Design the nut that a steel Tr 8 × 1.5 lead screw drives to and fro in a small gripper. It floats between two coil springs in a steel carriage and must stop against the carriage's end walls after 1.4 mm of squeeze either way, before the coils close. From the nut's middle, on the screw's axis, the end walls stand at ±14.8 mm, each with a 9 mm hole for the screw. Each spring is 11 mm inside, 16.8 mm outside and 13.8 mm long as fitted, and is solid at 11.6 mm. The carriage's channel is round above the axis, at a radius of 8.7 mm, with straight sides 17.4 mm apart below it, and a fixed floor lies 8.75 mm below the axis. The nut carries 320 N when gripping, and 590 N with 0.37 N m of torque at a motor stall. The drive is greased and closed. The yearly need is 600.

The thread slides under load against steel, so the nut is phosphor bronze, turned from bar in two chuckings, with the flange's sides milled afterwards.

A 2 mm flange fills the gap between the springs. It is 17.2 mm wide and round above. Its sides run straight for 4.6 mm below the axis, where they meet the channel's sides and keep it from turning, and its foot ends 8.4 mm down. At the stall one side bears about 370 / 4.6 = 80 N.

The hub is 10.7 mm thick, which guides the springs with 0.15 mm of room. It is 26.8 mm long overall and so meets either end wall after 1.4 mm.

Only the middle 12 mm is threaded, for eight turns. At the stall the flanks bear 590 / (8 × π × 7.3 × 0.7), about 4.6 MPa. The ends are bored out to 8.5 mm and clear the screw, which keeps the thread short to cut.

The model, in build123d:

```python
"""Lead nut. With x up. The straight sides of its flange keep it from turning in the carriage."""

from math import ceil, floor, radians, tan
from build123d import *

LEAD_IN = 0.3
SCREW_LEAD = 1.5
THREAD_ANGLE = 30
THREAD_ROOT_W = 0.5
NUT_BORE = 6.6
NUT_ROOT_D = 8.3
NUT_THREAD_L = 12
NUT_CLEAR_D = 8.5
NUT_FLANGE_D = 19.5
NUT_FLANGE_T = 2
NUT_HUB_D = 10.7
NUT_PLAY = 0.1
NUT_FOOT = 8.4
OVERTRAVEL = 1.4
SPRING_FITTED = 13.8
NUT_L = NUT_FLANGE_T + 2 * (SPRING_FITTED - OVERTRAVEL)  # the hubs stop each spring 0.8 short of solid
SPRING_ROOM_D = 17.4


def turned(*corners):
    """The half section of a round piece, from (diameter, z) corners."""
    with BuildSketch(Plane.XZ) as section:
        with BuildLine():
            Polyline(*[(d / 2, z) for d, z in corners], close=True)
        make_face()
    return section.sketch


def thread_groove(floor_d, open_d):
    """One right-handed turn of a trapezoidal groove, from its floor toward the other part."""
    half, flare = THREAD_ROOT_W / 2, abs(open_d - floor_d) / 2 * tan(radians(THREAD_ANGLE / 2))
    with BuildPart() as groove:
        with BuildLine() as path:
            Helix(SCREW_LEAD, SCREW_LEAD, floor_d / 2)
        sweep(turned((floor_d, -half), (open_d, -half - flare), (open_d, half + flare), (floor_d, half)), path.line, is_frenet=True)
    return groove.part


def turns_between(start, end, phase):
    return [phase + SCREW_LEAD * k for k in range(floor((start - THREAD_ROOT_W - phase) / SCREW_LEAD), ceil((end - phase) / SCREW_LEAD) + 1)]


def u_shape(d, foot):
    """Round above the axis, straight for the length of foot below it."""
    with BuildSketch() as outline:
        Circle(d / 2)
        Rectangle(d, foot, align=(Align.CENTER, Align.MAX))
        with Locations((0, -foot)):
            Rectangle(d, d, align=(Align.CENTER, Align.MAX), mode=Mode.SUBTRACT)
    return outline.sketch


with BuildPart() as nut:
    Cylinder(NUT_HUB_D / 2, NUT_L)
    chamfer(nut.edges().filter_by(GeomType.CIRCLE), LEAD_IN)
    with BuildSketch():
        add(u_shape(SPRING_ROOM_D - 2 * NUT_PLAY, NUT_FOOT), rotation=-90)
        Circle(NUT_FLANGE_D / 2, mode=Mode.INTERSECT)
    extrude(amount=NUT_FLANGE_T / 2, both=True)
    Hole(NUT_BORE / 2)
    with Locations((0, 0, (NUT_THREAD_L + NUT_L) / 2), (0, 0, -(NUT_THREAD_L + NUT_L) / 2)):
        Cylinder(NUT_CLEAR_D / 2, NUT_L, mode=Mode.SUBTRACT)
    groove = thread_groove(NUT_ROOT_D, NUT_BORE - 0.2)
    for z in turns_between(-NUT_THREAD_L / 2, NUT_THREAD_L / 2, 0):
        with Locations((0, 0, z)):
            add(groove, mode=Mode.SUBTRACT)

result = nut.part
```
